Design one blade of a two-blade folding propeller for a heavy camera drone, 381 mm in diameter with 132 mm pitch, turning anticlockwise seen from above.

The blade swings on a fixed upright post, 6 mm in diameter, 26.5 mm from the shaft's axis; take the post's axis as datum. It lies between two 12 mm plastic washers with 3 mm between them, until the cover's screw draws them 0.1 mm closer for friction. The mount's end under it is 3 mm thick and rounded to a 6.5 mm radius. Level with the mount's underside is the top of the motor's fan, 46 mm in diameter round the shaft, which the blade must clear as it folds. For packing it must fold at least 90° either way from straight out. In flight it finds its own position.

A propeller gives 24.5 N at full throttle, around 7,500 rpm. Without load the motor, at 400 rpm/V on a freshly charged six-cell pack of 25.2 V, could reach 10,080 rpm, and the blade must hold then as well. Expect dust, sun and -10 to 40 °C. Four of the aircraft's rotors turn this way, which makes 32,000 blades a year.

At 32,000 a year a twisted aerofoil has to come finished from a mould. PA6-GF30 gives it stiffness, and the mould halves part along the twisted chord.

Centrifugal pull governs the eye. The blade weighs about 8 g with its centre 92 mm from the shaft, so at 10,080 rpm (1,056 rad/s) it pulls 0.008 × 0.092 × 1,056² = 820 N. The eye is 13 mm across and 3 mm thick round a 6.2 mm hole: 820 / 20.4 mm² = 40 MPa.

From the eye the blade widens to 31 mm in plan, 29 mm out, then tapers to 11.5 mm at the tip while its thickness falls from 2.7 to 1.3 mm. That keeps mass near the hub. The twist follows the 132 mm pitch, from 21° at the widest place to 6° at the tip. The underside is straight across the chord, and edges 0.8 mm thick let the mould fill.

The neck needs a test: 13 mm from the post's axis, 12 N × 93 mm on a section modulus of about 11 mm³ is about 100 MPa before centrifugal relief.

Folded back 90°, the blade only just clears the fan. 21 mm out from the post's axis, the trailing edge is 16 mm behind it and 0.4 mm below the fan's top. It passes √((26.5 − 16)² + 21²) = 23.5 mm from the shaft, 0.5 mm outside the fan's rim, so a stronger neck must not grow wider there.

The part in CadQuery (millimetres):

```python
"""Blade CCW. Folding blade, from its pivot along x; the leading edge is at +y."""

import math
import cadquery as cq

PROP_D, PROP_PITCH, BLADE_PIVOT = 381, 132, 26.5
BLADE_T = 3
BLADE_EYE_R = 6.5
POST_D = 6
POST_PLAY = 0.2
BLADE_L = PROP_D / 2 - BLADE_PIVOT
BLADE_NECK = [(7, 5.5, -5.5, 0, 0, 3, 3), (13, 5.5, -8, 0.5, 0.22, 2.9, 1.6), (21, 6, -16, 1.2, 0.6, 2.8, 1), (29, 6.5, -24.5, 1.8, 1, 2.7, 0.8)]
BLADE_SPAN = [BLADE_NECK[-1], (60, 6.3, -20.3, 0.5, 1, 2.3, 0.8), (95, 6, -15.5, -0.3, 1, 1.9, 0.8), (130, 5.7, -10.8, -0.4, 1, 1.6, 0.8), (BLADE_L, 5.5, -6, -0.2, 1, 1.3, 0.8)]
AEROFOIL = [(0, 0), (0.1, 0.68), (0.32, 1), (0.66, 0.64), (1, 0)]  # share of the chord, share of the crown


def chord(row):
    """The middles of a blade section's leading and trailing edge, as (y, z), set to the propeller's pitch."""
    span, lead, trail, high, share = row[:5]
    return (lead, high), (trail, high - (lead - trail) * share * PROP_PITCH / (2 * math.pi * (BLADE_PIVOT + span)))


def aerofoil(row):
    (y0, z0), (y1, z1) = chord(row)
    thick, land = row[5:]
    crown = [(y0 + (y1 - y0) * f, z0 + (z1 - z0) * f + land / 2 + (thick - land) * share) for f, share in AEROFOIL]
    return (
        cq.Workplane("YZ", origin=(row[0], 0, 0))
        .spline(crown)
        .lineTo(y1, z1 - land / 2)
        .lineTo(y0, z0 - land / 2)
        .close()
        .val()
    )


neck, lead, trail = BLADE_NECK[0][:3]
eye_x = BLADE_EYE_R * math.cos(math.radians(82))
eye_y = BLADE_EYE_R * math.sin(math.radians(82))

blade = (
    cq.Workplane("XY", origin=(0, 0, -BLADE_T / 2))
    .moveTo(eye_x, eye_y)
    .threePointArc((-BLADE_EYE_R, 0), (eye_x, -eye_y))
    .lineTo(neck, trail)
    .lineTo(neck, lead)
    .close()
    .extrude(BLADE_T)
)
blade = blade.union(cq.Workplane(obj=cq.Solid.makeLoft([aerofoil(row) for row in BLADE_NECK])))
blade = blade.union(cq.Workplane(obj=cq.Solid.makeLoft([aerofoil(row) for row in BLADE_SPAN])))
blade = blade.cut(cq.Workplane("XY").circle((POST_D + POST_PLAY) / 2).extrude(BLADE_T, both=True))

result = blade
```
